At each end of a servo motor's magnet rotor sits a ring. It holds the stack of core sheets together, gives the glass band a firm edge beyond the magnets, and offers places for balancing weights.

The ring grips an 18 mm ground shaft. The front one has exactly 3 mm between a 20 mm collar and the core, and the rear one gets the same width. The core is an octagon, 26.6 mm across flats; magnets on it bring the rotor to 32.6 mm, and the band, 0.3 mm thick, is wound straight over magnets and rings. Around this the stator's resin has a 34.4 mm bore. The ring must not draw flux from the magnets' ends. Speed is 5,000 rpm, and the rotor may warm by 100 K. That's 20,000 rings a year.

A steel ring would short the magnets' flux at their ends, so this one is aluminium, 6061-T6, turned and parted from bar.

Its outside is 32.6 mm, level with the magnets, so the band lies flat across the joint and still clears the resin by 0.6 mm a side. It's 3 mm thick, as the collar and the core ask.

The bore is 17.96, a press fit of 0.04. Aluminium grows more than the shaft: 18 x 11.5e-6 x 100 K = 0.02 mm, so half of the grip is left when hot.

Eight 2.5 mm holes on a 25.5 circle take the weights. They leave about 2.3 mm of metal to the outside and 2.5 to the bore. A steel pin in one weighs 0.12 g and corrects about 1.5 g mm. The edges have 0.3 mm chamfers, which lead the ring onto the shaft and spare the glass tape.

The part in OpenSCAD (millimetres):

```openscad
// Balance ring.

$fn = 96;

PRESS = 0.04;
BREAK = 0.3;
CORE_SEAT = 18;
POLES = 8;
CORE_AF = 26.6;
MAGNET_T = 3;
RING_T = 3;
BALANCE_CIRCLE = 25.5;
BALANCE_HOLE = 2.5;
ROTOR_D = CORE_AF + 2 * MAGNET_T;

eps = 0.01;

bore = (CORE_SEAT - PRESS) / 2;
outside = ROTOR_D / 2;

// The section of the ring, through corners (radius, z).
module half_section() {
    polygon([
        [bore + BREAK, 0],
        [outside - BREAK, 0],
        [outside, BREAK],
        [outside, RING_T - BREAK],
        [outside - BREAK, RING_T],
        [bore + BREAK, RING_T],
        [bore, RING_T - BREAK],
        [bore, BREAK]
    ]);
}

module balance_holes() {
    for (k = [0 : POLES - 1])
        rotate([0, 0, 360 / POLES * k])
            translate([BALANCE_CIRCLE / 2, 0, -eps])
                cylinder(d = BALANCE_HOLE, h = RING_T + 2 * eps);
}

difference() {
    rotate_extrude() half_section();
    balance_holes();
}
```
